Each wire guide wheel of a spark erosion machine turns at about 5,800 rpm on a 5 mm spindle in two 625 ball bearings, whose inner rings, 8.5 mm outside, must be held 9 mm apart. A nut on the spindle clamps both rings and whatever lies between them with up to 1 kN, while the outer rings rest on a fixed shoulder, also 9 mm long, with a bore of 13 mm. The bearings are greased but coolant mist may creep in, and with seven wheels in a machine 2,100 are needed a year.

The spacer passes the nut's clamping force from one inner ring to the other, and turns with them. I turn it from 303 stainless bar, which machines freely and doesn't rust if coolant gets past the grease.

The length of 9 mm is what matters. It must match the shoulder between the outer rings: if the spacer were shorter, the nut would draw the inner rings together and load the balls. Both ends are turned square to the bore, so that the rings don't tilt.

The bore is 5.1 mm and slides over the spindle. The outside is 8 mm, so the ring stays within the inner rings' 8.5 mm faces and clears the fixed shoulder by 2.5 mm all round. The section is π / 4 x (8² - 5.1²) = 30 mm2, which 1 kN loads to 34 MPa.

The part in CadQuery (millimetres):

```python
"""Wheel spacer."""

import cadquery as cq

WHEEL_BEARING = (5, 16, 5)
WHEEL_BEARING_Z = (9, 23)


def extent(pair):
    return pair[1] - pair[0]


inside = 5.1
outside = 8
high = extent(WHEEL_BEARING_Z) - WHEEL_BEARING[2]

result = cq.Workplane("XY").circle(outside / 2).circle(inside / 2).extrude(high)
```
